This lower shell of a top-opening cabin case holds 15 kg, with a factor of 1.5, and takes knocks and rain; 30,000 are needed a year. From the case's centre and down from the lid seam, it fills 450 x 230 mm with 24 mm corners, from 14.5 to 221 mm, inside a metal frame with 4 mm rivets at 20.5 mm: front x = ±25, ±73, ±174; sides y = 0, ±55; each corner; rear x = ±147, ±173; channel x = ±8, ±22 (screws at ±42, ±74). It leaves a rear channel for a pull handle (front face y = 67, x = ±96; screws at y = 51, x = 0, ±60; rivets 195 down, x = ±42), two front latch recesses at x = ±119, 63 wide and 58 down, closed by separate panels, and corner wells 186 down, reaching in to x = ±137 and y = ±44 at the floor with sides that slope 22 degrees, for wheel units at (±200, ±96), each with screws (4, -21), (-21, 4) and (-21, -21) from there, outward positive.

A shell nearly as deep as it is wide would thin at its corners if formed from sheet, so I mould it in PC-ABS. From a gate in the middle of the floor, the melt runs about 253 + 206 mm to a rim corner. That is some 180 times a 2.5 mm wall and would be 230 times a 2 mm one, which is too far.

Flutes 1.4 mm deep stiffen the walls. The inside follows them, which keeps the wall at 2.5 mm, and runs on to the floor, so the core draws straight out. Outside, the flutes end short of the floor and need side slides; past their ends the wall thickens to 3.9 mm, and sinks may show there. Walls lean 1 degree. Inside, a 1.5 mm radius joins the floor to the channel and the wells, since knocks can start cracks at a sharp edge. Where the wells meet the outer walls, and where the wells and the channel's ends meet the floor's rounded rim, the inside edges are still sharp as drawn, and cracks can start there. They must be given the same radius before the mould is cut, and after the flutes, whose 1.4 mm deep backs would otherwise cut nearly all of it away at the wells.

The latch recesses are open windows, since a floor standing inward there would trap the core. Their edges are rounded, and the flutes stop short of them.

Screw holes in the floor and the well roofs lie along the draw. The rim's holes lie across it and are drilled, at 5.5 mm for 4 mm rivets, to take up scatter between shell and frame.

CAD program (FreeCAD, mm):

```python
"""Tub, built upside down: z is the distance down from the lid seam. The hoop is the metal frame round its rim."""

import math

import FreeCAD as App
import Part
from FreeCAD import Vector

WIDTH, DEPTH, CORNER = 450, 230, 24
FLOOR = 57
SEAM = 278
TUB_HIGH = SEAM - FLOOR
TUB_EDGE = 18
WALL = 2.5
FLOOR_ROUND = 1.5  # inside, where the floor meets the channel and the wells
DRAFT = 1
RIVET_HOLE = 4.2
M4_HOLE = 4.5
SHELL_HOLE = 5.5  # lets a rivet float 0.75 each way, for the scatter of shell and hoop
FLUTE_WIDE, FLUTE_DEEP, FLUTE_START = 18, 1.4, 32
FRONT_FLUTES = (18, 21.5, (0.8, 0.7))
SIDE_FLUTES = (9, 20.4, (0.8, 0.7))
NOTCH_X, NOTCH_Y, NOTCH_LEAN = 96, 67, 6  # the channel for the pull handle
LATCH_X = 119
POCKET_HALF = 31.5
POCKET_DEEP = 7
TUB_POCKET = 58
WELL_X, WELL_Y, WELL_ROOF, WELL_SLOPE = 133, 40, 186, 22
RIM, ROW, BAND, BAND_WALL = 14.5, 20.5, 26.5, 1.4  # shell edge, rivet row and hoop edge, from the seam
BEND = 16
FRONT_RIVETS, SIDE_RIVETS = (25, 73, 174), 55
SPLICE_RIVETS, BRACKET_SCREWS, HINGE_X, HINGE_RIVETS = (8, 22), (42, 74), 160, 13
STEM_X = 200
STEM_Y = 96
HOUSING_SCREWS = ((4, -21), (-21, 4), (-21, -21))
TUBE_Y = 105
BOTTOM = 43
SKID_SCREWS, SKID_RIVETS = ((-60, -54), (0, -54), (60, -54)), ((-42, 40), (42, 40))
SIDES = (-1, 1)
X_AXIS, Z_AXIS = Vector(1, 0, 0), Vector(0, 0, 1)


def span(v):
    return v if isinstance(v, tuple) else (-v, v)


def place(x, y, z, axis=Z_AXIS, angle=0):
    return App.Placement(Vector(x, y, z), App.Rotation(axis, angle))


def moved(shape, placement):
    shape = shape.copy()
    shape.Placement = placement * shape.Placement
    return shape


def outline(corners, z):
    """A closed wire at height z round the corners (x, y, radius)."""
    points = [Vector(x, y, z) for x, y, _ in corners]
    arcs, starts, ends = [], [], []
    for i, (_, _, r) in enumerate(corners):
        corner = points[i]
        if not r:
            arcs.append(None)
            starts.append(corner)
            ends.append(corner)
            continue
        back = (points[i - 1] - corner).normalize()
        ahead = (points[(i + 1) % len(points)] - corner).normalize()
        half = back.getAngle(ahead) / 2
        start = corner + back * (r / math.tan(half))
        end = corner + ahead * (r / math.tan(half))
        middle = corner + (back + ahead).normalize() * (r / math.sin(half) - r)
        arcs.append(Part.Arc(start, middle, end).toShape())
        starts.append(start)
        ends.append(end)
    edges = []
    for i, arc in enumerate(arcs):
        if arc:
            edges.append(arc)
        edges.append(Part.LineSegment(ends[i], starts[(i + 1) % len(starts)]).toShape())
    return Part.Wire(edges)


def block(xs, ys, z0, z1, r=0, taper=DRAFT):
    """A block from z0 to z1, narrowing by its draft; a single number is half a size about zero."""
    (x0, x1), (y0, y1) = span(xs), span(ys)
    wires = []
    for z, d in ((z0, 0), (z1, abs(z1 - z0) * math.tan(math.radians(taper)))):
        bend = r - d if r else 0
        corners = [(x0 + d, y0 + d), (x1 - d, y0 + d), (x1 - d, y1 - d), (x0 + d, y1 - d)]
        wires.append(outline([(x, y, bend) for x, y in corners], z))
    return Part.makeLoft(wires, True, True)


def round_end(shape, z, r):
    """Round all edges of the flat face at height z."""
    edges = [e for e in shape.Edges if all(abs(v.Z - z) < 1e-4 for v in e.Vertexes)]
    return shape.makeFillet(r, edges)


def holes(d, z0, z1, at):
    return Part.makeCompound([Part.makeCylinder(d / 2, z1 - z0, Vector(x, y, z0)) for x, y in at])


def on_rim(x, y, turn):
    """A place on the hoop's rivet row, z outward; turn is 0 at the front and 180 at the rear."""
    return place(x, y, ROW, Z_AXIS, turn) * place(0, 0, 0, X_AXIS, 90) * place(0, 0, BAND_WALL)


FRONT = place(0, -DEPTH / 2, 0, X_AXIS, 90)
INSET = CORNER * (1 - math.cos(math.radians(45)))
PLAIN_SPOTS = ([on_rim(s * x, -DEPTH / 2, 0) for s in SIDES for x in FRONT_RIVETS]
               + [on_rim(s * WIDTH / 2, t * SIDE_RIVETS, s * 90) for s in SIDES for t in SIDES])
CORNER_SPOTS = [on_rim(s * (WIDTH / 2 - INSET), t * (DEPTH / 2 - INSET), s * (90 + t * 45)) for s in SIDES for t in SIDES]
STAY_SPOTS = [on_rim(s * WIDTH / 2, 0, s * 90) for s in SIDES]
HINGE_SPOTS = [on_rim(s * HINGE_X + t * HINGE_RIVETS, DEPTH / 2, 180) for s in SIDES for t in SIDES]
SPLICE_SPOTS = [on_rim(s * x, NOTCH_Y, 180) for s in SIDES for x in SPLICE_RIVETS]
NOTCH_SPOTS = [on_rim(s * x, NOTCH_Y, 180) for s in SIDES for x in BRACKET_SCREWS]
RIM_SPOTS = PLAIN_SPOTS + CORNER_SPOTS + STAY_SPOTS + HINGE_SPOTS + SPLICE_SPOTS + NOTCH_SPOTS
WELL_SCREWS = [(s * (STEM_X + x), t * (STEM_Y + y)) for s in SIDES for t in SIDES for x, y in HOUSING_SCREWS]
FLOOR_SCREWS = [(x, TUBE_Y + y) for x, y in SKID_SCREWS]
SKID_WALL = NOTCH_Y - (SEAM - RIM - BOTTOM) * math.tan(math.radians(DRAFT))  # the channel's leaning wall, at the foot of the tubes
SKID_SPOTS = [place(x, SKID_WALL + 3.35, SEAM - BOTTOM - z, X_AXIS, -90) for x, z in SKID_RIVETS]


def wall(turn):
    """The leaning outer face of a shell: y up from the seam, z outward."""
    return (
        place(0, 0, 0, Z_AXIS, turn)
        * place(0, -(WIDTH if turn % 180 else DEPTH) / 2, RIM, X_AXIS, 90 - DRAFT)
        * place(0, -RIM, 0)
    )


def rim_drills(spots, d):
    drill = Part.makeCylinder(d / 2, 7)
    return Part.makeCompound([moved(drill, spot * place(0, 0, -6)) for spot in spots])


def envelope(inset=0):
    top = TUB_HIGH - inset
    body = block(WIDTH / 2 - inset, DEPTH / 2 - inset, RIM, top, r=CORNER - inset)
    return round_end(body, top, TUB_EDGE - inset)


def notch_plan(inset, z):
    lean = math.atan2(NOTCH_LEAN + 0.1, DEPTH / 2 + 0.3 - NOTCH_Y)
    x0 = NOTCH_X + inset * (1 - math.sin(lean)) / math.cos(lean)
    x1 = x0 + NOTCH_LEAN + 0.1
    y0, y1 = NOTCH_Y - inset, DEPTH / 2 + 0.3 - inset
    half = [(x0, y0, BEND + inset), (x1, y1, BEND + 4 - inset), (300, y1, 0), (300, -200, 0)]
    return outline([(-x, y, r) for x, y, r in half] + half[::-1], z)


def notched(inset=0):
    """All that lies in front of the rear channel for the pull handle."""
    top = TUB_HIGH + 10
    lean_in = (top - RIM) * math.tan(math.radians(DRAFT))
    return Part.makeLoft([notch_plan(inset, RIM), notch_plan(inset + lean_in, top)], True, True)


def wells(inset=0):
    """The room that the spinners take out of the tub's corners."""
    grow = inset / math.cos(math.radians(WELL_SLOPE))
    roof = WELL_ROOF - inset
    well = block((WELL_X - grow, 300), (WELL_Y - grow, 200), TUB_HIGH + 9, roof, r=38 + grow, taper=WELL_SLOPE)
    well = round_end(well, roof, 12 + inset)
    pair = well.fuse(well.mirror(Vector(0, 0, 0), Vector(1, 0, 0)))
    return pair.fuse(pair.mirror(Vector(0, 0, 0), Vector(0, 1, 0)))


def pocket(x):
    """The room for a latch, sunk into the front wall."""
    half = POCKET_HALF + 2
    room = block((x - half, x + half), (-20, TUB_POCKET + 2), 2, -POCKET_DEEP, r=14, taper=45)
    return moved(round_end(room, -POCKET_DEEP, 4), FRONT)


def flutes(count, pitch, flank, y0, y1, lands=()):
    """Cutters for a field of flutes along y, with sloping ends; lands (xs, ys, radius) stay smooth."""
    half = FLUTE_WIDE / 2
    left = Vector(flank[0] - half, 0, -flank[1])
    right = Vector(half - flank[0], 0, -flank[1])
    arc = Part.Arc(left, Vector(0, 0, -FLUTE_DEEP), right).toShape()
    rest = Part.makePolygon([right, Vector(half, 0, 0.05), Vector(-half, 0, 0.05), left])
    flute = Part.Face(Part.Wire([arc] + rest.Edges)).extrude(Vector(0, y1, 0))
    row = [moved(flute, place((i - (count - 1) / 2) * pitch, 0, 0)) for i in range(count)]
    field = Part.makeCompound(row).common(block(WIDTH, (y0, y1), 0.1, -2, taper=60))
    for xs, ys, r in lands:
        field = field.cut(block(xs, ys, -2, 0.5, r, taper=60))
    return field


def wall_flutes(end, front=(), side=(), inset=0):
    """Cutters for the flutes on a shell's four walls."""
    latches = [((x - 45, x + 45), (-40, TUB_POCKET + 13), 27) for x in (-LATCH_X, LATCH_X)]
    fields = {0: (FRONT_FLUTES, [*latches, *front]), 180: (FRONT_FLUTES, [(132, 300, 0), *front]), 90: (SIDE_FLUTES, side), -90: (SIDE_FLUTES, side)}
    return [
        moved(flutes(*field, FLUTE_START, end, lands), wall(turn) * place(0, 0, -inset))
        for turn, (field, lands) in fields.items()
    ]


def sink_pockets(body):
    for x in (-LATCH_X, LATCH_X):
        body = body.cut(pocket(x))
    front = min(body.Faces, key=lambda f: f.CenterOfMass.y)
    mouths = [
        e for e in front.Edges
        if abs(e.CenterOfMass.x) < LATCH_X + 40 and RIM + 1 < e.CenterOfMass.z < TUB_POCKET + 1
    ]
    body = body.makeFillet(4, mouths)
    half = POCKET_HALF - 2
    for x in (-LATCH_X, LATCH_X):  # a window, eased where the hoop sweeps in
        body = body.cut(moved(block((x - half, x + half), (0, TUB_POCKET - 2.7), 0, -5, r=10, taper=0), FRONT))
        plan = [(-42, -1), (42, -1), (31.2, 2), (31, 4), (-31, 4), (-31.2, 2), (-42, -1)]
        ease = Part.Face(Part.makePolygon([Vector(x + u, v - DEPTH / 2, 0) for u, v in plan]))
        body = body.cut(ease.extrude(Vector(0, 0, BAND + 0.2)))
    return body


def tub_body():
    return envelope().common(notched()).cut(wells())


def inside():
    """The room in a shell. The wall follows the flutes, whose backs run on to its floor, so that the core draws."""
    top = TUB_HIGH - WALL + 0.05  # ends just past the floor, so that the rounds cross it cleanly
    slab = block(350, 250, 0, top, taper=0)
    core = envelope(WALL)
    for room in (slab.common(notched(WALL)), slab.cut(wells(WALL))):
        core = core.common(round_end(room, top, FLOOR_ROUND))
    for field in wall_flutes(TUB_HIGH, inset=WALL):
        core = core.cut(field)
    return core


def above_wells(start):
    return [(xs, (WELL_ROOF - 15, 300), 28) for xs in ((start, 300), (-300, -start))]


tub = sink_pockets(tub_body())
for field in wall_flutes(TUB_HIGH - 22, above_wells(WELL_X - 5), above_wells(WELL_Y - 7)):
    tub = tub.cut(field)
tub = (
    tub.cut(inside())
    .cut(holes(RIVET_HOLE, WELL_ROOF - 4, WELL_ROOF + 1, WELL_SCREWS))
    .cut(holes(RIVET_HOLE, TUB_HIGH - 4, TUB_HIGH + 1, FLOOR_SCREWS))
    .cut(rim_drills(RIM_SPOTS, SHELL_HOLE))
    .cut(rim_drills(SKID_SPOTS, M4_HOLE))
)

result = tub.removeSplitter()
Part.show(result)
```
